- Job: the hollow link of a cleanroom robot arm between its upright base axis J1 and level shoulder axis J2.
- Datum: where the axes cross. z is up, y runs along J2 toward the arm.
- Below: a hub, 151.84 mm across, top face at z = −113; a seal ring round it rests against this part at z = −136. Eight M8 threads on a 41 mm radius about (0, −17), at ±30, ±70, ±110 and ±150 degrees; a 6 mm dowel at (0, 64).
- Shoulder: a reducer ring, 140 mm across, face at y = 76. Twelve M6 threads on a 100 mm circle; a 5 mm dowel hole at x = 50. The arm's collar, 182 mm across, reaches in to y = 84; a rubber lip round it, 193 mm across, runs on a face at y = 103.
- Cables pass from J1 to J2 and are clamped inside: by a retainer on the floor, with M4 screws at (±41, −17), and by a bracket on the shoulder wall, with M4 screws at x = ±24, z = −41.6. An earth lug on that wall has an M4 screw at x = −48, z = 0.
- A flat oval cover, 224 × 146 mm, lies 32 degrees from upright through (0, −22, −8), facing up and away from the arm, with eight M4 screws.
- Load: 398 N m about either axis.
- Wiped daily. 200 a year.

The link turns a corner, carries 398 N m and has to be hollow, with a smooth outside. That suits a sand casting round a core, in A356. At 200 a year a die would not pay. The skin flows from a 172 mm foot to a 204 mm shoulder with 7 mm walls, with only small rounded steps and two drilled zero marks, 3 mm wide and 1.5 mm deep, to wipe.

The floor is 13 mm thick and the shoulder wall 12 mm. Twelve M6 screws at 12 kN hold 12 × 12,000 × 0.15 × 0.05 = 1,080 N m by friction. Both walls are faced behind, so the screw heads sit flat.

The floor screws lie round a point 17 mm toward the cover, where a straight driver reaches them through the opening. The 62 mm cable hole shares that centre. A 186 mm recess in the shoulder clears the neighbour's collar and leaves a 9 mm wide ring at y = 103 for the rubber lip. The cover's threads are blind, so no hole bypasses its gasket.

The part in build123d (millimetres):

```python
"""Turret."""

from functools import cache
from math import cos, radians, sin, tan
from typing import NamedTuple
from build123d import *

SHOULDER_HEIGHT = 320
PITCH = {2: 0.4, 2.5: 0.45, 3: 0.5, 4: 0.7, 5: 0.8, 6: 1.0, 8: 1.25, 10: 1.5, 12: 1.75}
CLEAR = {2: 2.4, 2.5: 2.9, 3: 3.4, 4: 4.5, 5: 5.5, 6: 6.6, 8: 9, 10: 11, 12: 13.5}
CAP_HEAD = {2: (3.8, 1.5), 2.5: (4.5, 2), 3: (5.5, 2.5), 4: (7, 3), 5: (8.5, 4), 6: (10, 5), 8: (13, 6), 10: (16, 8)}  # ISO 4762: head, key
SHOULDER_SCREW = {3: (4, 7, 1.5, 4), 4: (5, 9, 2, 5)}  # low head: shoulder, head, its height, length of thread
MARK_D, MARK_DEPTH = 3, 1.5  # a pair of these lines up across a joint at its zero
LEAD_IN = 0.5
LIP = 0.4
CENTRE = [(0, 0)]


class Cut(NamedTuple):
    """Equal round features under a face whose normal points out of the metal.
    kind: drill, sink (flat counterbore), ream, tap, seat (bored, with a lead-in), bore (plain) or back (faced from behind).
    mouth: the diameter of a drilled hole's countersink."""

    kind: str
    face: Plane
    spots: list
    d: float
    depth: float
    through: bool = False
    mouth: float = 0


def facing(way, x=0.0, y=0.0, z=0.0):
    """The plane through a point that looks along an axis."""
    normal = Vector(*((way[1] == a) * (1 if way[0] == "+" else -1) for a in "XYZ"))
    return Plane((x, y, z), x_dir=(0, 1, 0) if way[1] == "X" else (1, 0, 0), z_dir=normal)


def polar(r, angle):
    return r * cos(radians(angle)), r * sin(radians(angle))


def circle_of(count, d, start=None):
    """Points on a pitch circle, half a step off the x axis unless a start is given."""
    return [polar(d / 2, (180 / count if start is None else start) + k * 360 / count) for k in range(count)]


def oval_of(count, a, b):
    return [(a * x, b * y) for x, y in circle_of(count, 2)]


def shifted(spots, by):
    return [(x + by[0], y + by[1]) for x, y in spots]


def around(plane, r, angle):
    """The plane that looks outward from a circle in another."""
    spot = plane.from_local_coords((*polar(r, angle), 0))
    return Plane(spot, x_dir=plane.z_dir, z_dir=spot - plane.origin)


def zero_mark(face):
    return Cut("drill", face.offset(1), CENTRE, MARK_D, MARK_DEPTH + 1)


def cover_taps(face, spots, screw):
    """Blind, so that no hole passes the gasket by."""
    return Cut("tap", face, spots, screw, SHOULDER_SCREW[screw][3] + 2 * PITCH[screw])


class Reducer(NamedTuple):
    """A greased strain-wave unit with its cross-roller bearing. z runs from the output face toward the input.
    A hollow unit's input shaft runs on two ball bearings. Behind a belt it has a lip seal outside each; behind gears it has none, and shares their grease."""

    size: int
    ratio: int
    grams: int
    case_d: float
    length: float
    flange: float
    case_pcd: float
    case_count: int
    case_screw: tuple
    out_d: float
    out_pcd: float
    out_screw: tuple
    out_wall: float  # what the driven link has under the screw heads
    out_bore: float
    dowel: tuple
    mouth: float  # where the pocket and its oil seal begin
    seal: float
    o_ring: float
    wall: float  # the floor of the pocket
    wall_bore: float
    hub_d: float  # the seat of the pulley or gear
    hub_bore: float
    shoulder: float
    hub_end: float
    bearing: tuple  # of the input shaft: bore, outside, width, inner ring
    lip_seal: tuple  # bore, outside, width
    tube: tuple  # cable tube: outside, bore, length
    out_count: int
    limits: tuple  # continuous, peak and emergency-stop N m at the output, rpm at the input
    tilt: int  # N m on the cross-roller bearing


SIZE_40 = Reducer(40, 100, 4400, 170, 36, 11, 158, 12, (6, 20), 140, 100, (6, 20), 12, 80, (5, 12), 8, 10, 138, 9, 96,
                  50, 38, 45.5, 48, (50, 65, 7, 55), (50, 58, 4), (35, 29, 70), 12, (260, 398, 700, 4000), 424)
SPIGOT = 2


def output_screws(unit):
    return circle_of(unit.out_count, unit.out_pcd)


def output_seat(at, unit, depth=SPIGOT):
    """Pilot, cable bore, screw holes and dowel hole of the link that a reducer drives."""
    return [
        Cut("seat", at.offset(depth), CENTRE, unit.out_d, depth),
        Cut("seat", at, CENTRE, unit.out_bore, unit.out_wall + SPOT_FACE, True),
        Cut("back", at.offset(-unit.out_wall), CENTRE, unit.out_pcd + CAP_HEAD[unit.out_screw[0]][0] + 1, SPOT_FACE),
        Cut("drill", at, output_screws(unit), CLEAR[unit.out_screw[0]], unit.out_wall, True),
        Cut("ream", at, [(unit.out_pcd / 2, 0)], unit.dowel[0], unit.out_wall, True),
    ]


SPOT_FACE = 2
J1_FACE = 178
SIDE_FACE = 76
J2_AT = J3_IN_ELBOW = facing("+Y", y=SIDE_FACE)
V_RINGS = {1: (152, 174, 14, LIP), 2: (182, 193, 8, 1.2), 3: (153, 163, 8, 1.2), 4: (124, 135, 11, LIP), 5: (100, 110, 7, LIP), 6: (70, 82, 6, LIP)}
COLLAR_TOP = J1_FACE - SIZE_40.mouth
PIN_ANGLE = 285
RETAINER_SPAN, RETAINER_OFFSET = 82, 17


def from_below(spots):
    return [(x, -y) for x, y in spots]


SKIRT_FACE, COLLAR_GAP = 103, 2
TURRET_FOOT_R, TURRET_SKIRT_R, TURRET_WALL, TURRET_RIM = 86, 102, 7, 11
TURRET_LEDGE, TURRET_HUB_TOP, TURRET_FLOOR, TURRET_BORE = COLLAR_TOP + V_RINGS[1][2] - SHOULDER_HEIGHT, -113, -100, 62
FLOOR_MIDDLE, FLOOR_FACED, FLOOR_DOWEL = (0, -RETAINER_OFFSET), 96, (0, 64)
FLOOR_SCREWS = shifted([polar(RETAINER_SPAN / 2, s * a) for s in (1, -1) for a in (30, 70, 110, 150)], FLOOR_MIDDLE)
FLOOR_TAPS = shifted([polar(RETAINER_SPAN / 2, a) for a in (0, 180)], FLOOR_MIDDLE)  # for the cable retainer
SHOULDER_TAP_R = 48
TURRET_BRACKET_SCREWS, TURRET_EARTH = [polar(SHOULDER_TAP_R, a) for a in (240, 300)], polar(SHOULDER_TAP_R, 180)
TURRET_ROWS = [
    ((-83, -122), (82, -122), 83),
    ((-103, -40), (81, -112), 85),
    ((-60, 70), (82, -104), 95),
    ((0, 102), (84, -100), 100),
    ((88, 100), (88, -100), 100),
]
TURRET_SLANT, TURRET_OVAL, TURRET_LAND = 32, (112, 73), 14
TURRET_SEAT = Plane((0, -22, -8), x_dir=(0, *polar(1, 90 - TURRET_SLANT)), z_dir=(0, *polar(1, 180 - TURRET_SLANT)))
TURRET_SCREWS = oval_of(8, *(a - TURRET_LAND / 2 for a in TURRET_OVAL))
RECESS_FLOOR = SIDE_FACE + SIZE_40.mouth - COLLAR_GAP
TURRET_CUTS = [
    Cut("seat", facing("-Z", z=TURRET_LEDGE), CENTRE, V_RINGS[1][0], TURRET_HUB_TOP - TURRET_LEDGE),
    Cut("seat", facing("-Z", *FLOOR_MIDDLE, TURRET_HUB_TOP), CENTRE, TURRET_BORE, TURRET_FLOOR - TURRET_HUB_TOP + SPOT_FACE, True),
    Cut("back", facing("-Z", *FLOOR_MIDDLE, TURRET_FLOOR), CENTRE, FLOOR_FACED, SPOT_FACE),
    Cut("drill", facing("-Z", z=TURRET_HUB_TOP), from_below(FLOOR_SCREWS), CLEAR[8], TURRET_FLOOR - TURRET_HUB_TOP, True),
    Cut("tap", facing("-Z", z=TURRET_HUB_TOP), from_below(FLOOR_TAPS), 4, TURRET_FLOOR - TURRET_HUB_TOP, True),
    Cut("ream", facing("-Z", z=TURRET_HUB_TOP), from_below([FLOOR_DOWEL]), 6, 6),
    Cut("seat", facing("+Y", y=SKIRT_FACE), CENTRE, V_RINGS[2][0] + 2 * COLLAR_GAP, SKIRT_FACE - RECESS_FLOOR),
    *output_seat(J2_AT, SIZE_40, RECESS_FLOOR - SIDE_FACE),
    Cut("tap", J2_AT, from_below([*TURRET_BRACKET_SCREWS, TURRET_EARTH]), 4, SIZE_40.out_wall, True),
    cover_taps(TURRET_SEAT, TURRET_SCREWS, 4),
]
TURRET_MARKS = [zero_mark(around(facing("+Z", z=TURRET_LEDGE + 5), TURRET_FOOT_R, PIN_ANGLE - 180)), zero_mark(facing("-X", -TURRET_SKIRT_R, SKIRT_FACE - 5))]  # at J1's zero the first faces a pin on the fixed base


def outline(points, plane=Plane.XY, radius=0):
    with BuildSketch(plane) as sketch:
        with BuildLine():
            Polyline(*points, close=True)
        make_face()
        if radius:
            fillet(sketch.vertices(), radius)
    return sketch.sketch


def oval(plane, size, inset=0):
    with BuildSketch(plane) as sketch:
        Ellipse(size[0] - inset, size[1] - inset)
    return sketch.sketch


def turned(points, plane=Plane.XY, mode=Mode.ADD):
    """Revolves a half section of (radius, height) or (radius, height, corner radius) about the plane's normal."""
    with BuildSketch(Plane(plane.origin, x_dir=plane.x_dir, z_dir=-plane.y_dir)) as half:
        add(outline([p[:2] for p in points]))
        for r, z, corner in (p for p in points if len(p) == 3):
            fillet(half.vertices().sort_by_distance((r, z, 0))[0], corner)
    revolve(half.sketch, Axis(plane.origin, plane.z_dir), mode=mode)


def pilot_drill(cut):
    """The drill that goes before a tap or reamer, and how much deeper it goes in a blind hole."""
    return (round(cut.d - PITCH[cut.d] + 0.01, 1), 3.5 * PITCH[cut.d]) if cut.kind == "tap" else (cut.d - 0.2, 1)


def cutter(cut):
    """What one hole or seat takes away, under z = 0."""
    r, depth = cut.d / 2, cut.depth
    edge = LEAD_IN if cut.kind == "seat" else cut.mouth / 2 - r
    points = [(0, 0), (r + edge, 0), (r, -edge)] if edge > 0 else [(0, 0), (r, 0)]
    points.append((r, -depth))
    if cut.kind in ("tap", "ream") and not cut.through:
        d, more = pilot_drill(cut)
        points += [(d / 2, -depth), (d / 2, -depth - more)]
        depth += more
    if cut.kind in ("tap", "ream", "drill") and not cut.through:
        depth += points[-1][0] * tan(radians(20))
    with BuildPart() as tool:
        turned([*points, (0, -depth)])
    return tool.part.solid()


def machine(cuts):
    for cut in cuts:
        tool = cutter(cut)
        add([cut.face.location * Pos(x, y) * tool for x, y in cut.spots], clean=cut is cuts[-1], mode=Mode.SUBTRACT)


def fan(wall):
    """The turret's flowing body, this far inside its skin: two halves of elliptic section between the foot and the shoulder."""
    sides, ends = [], []
    for side in (1, -1):
        net = []
        for outer, inner, half in TURRET_ROWS:
            a, b = Vector(0, *outer), Vector(0, *inner)
            step, out = (b - a).normalized() * wall, Vector(2 * side * (half - wall), 0, 0)
            net.append([a + step, a + step + out, b - step + out, b - step])
        sides.append(Face.make_bezier_surface(net, [HALF_ELLIPSE] * len(net)))
        ends.append([Edge.make_bezier(*row, weights=HALF_ELLIPSE) for row in (net[0], net[-1])])
    return Solid(Shell([*sides, *(Face(Wire(pair)) for pair in zip(*ends))]))


HALF_ELLIPSE = [1, 1 / 3, 1 / 3, 1]


@cache
def turret_skin():
    neck, shoulder = TURRET_ROWS[0][0][1], TURRET_ROWS[-1][0][0]
    with BuildPart() as part:
        add(fan(0))
        split(bisect_by=TURRET_SEAT, keep=Keep.BOTTOM)
        turned([(0, TURRET_LEDGE), (TURRET_FOOT_R, TURRET_LEDGE), (TURRET_FOOT_R, neck, 4), (TURRET_FOOT_R - 8, neck + 8), (0, neck + 8)])
        turned([(0, shoulder - 8), (TURRET_SKIRT_R - 6, shoulder - 8), (TURRET_SKIRT_R, shoulder - 2, 4), (TURRET_SKIRT_R, SKIRT_FACE), (0, SKIRT_FACE)], facing("+Y"))
    return part.part


@cache
def turret_room():
    with BuildPart() as part:
        add(fan(TURRET_WALL))
        split(bisect_by=facing("+Z", z=TURRET_FLOOR + SPOT_FACE), keep=Keep.TOP)
        split(bisect_by=TURRET_SEAT.offset(-TURRET_RIM), keep=Keep.BOTTOM)
        split(bisect_by=J2_AT.offset(-SIZE_40.out_wall - SPOT_FACE), keep=Keep.BOTTOM)
        extrude(oval(TURRET_SEAT, TURRET_OVAL, TURRET_LAND), -TURRET_RIM - 1)
    return part.part


with BuildPart() as part:
    add(turret_skin())
    add(turret_room(), mode=Mode.SUBTRACT)
    machine(TURRET_CUTS + TURRET_MARKS)

result = part.part
```
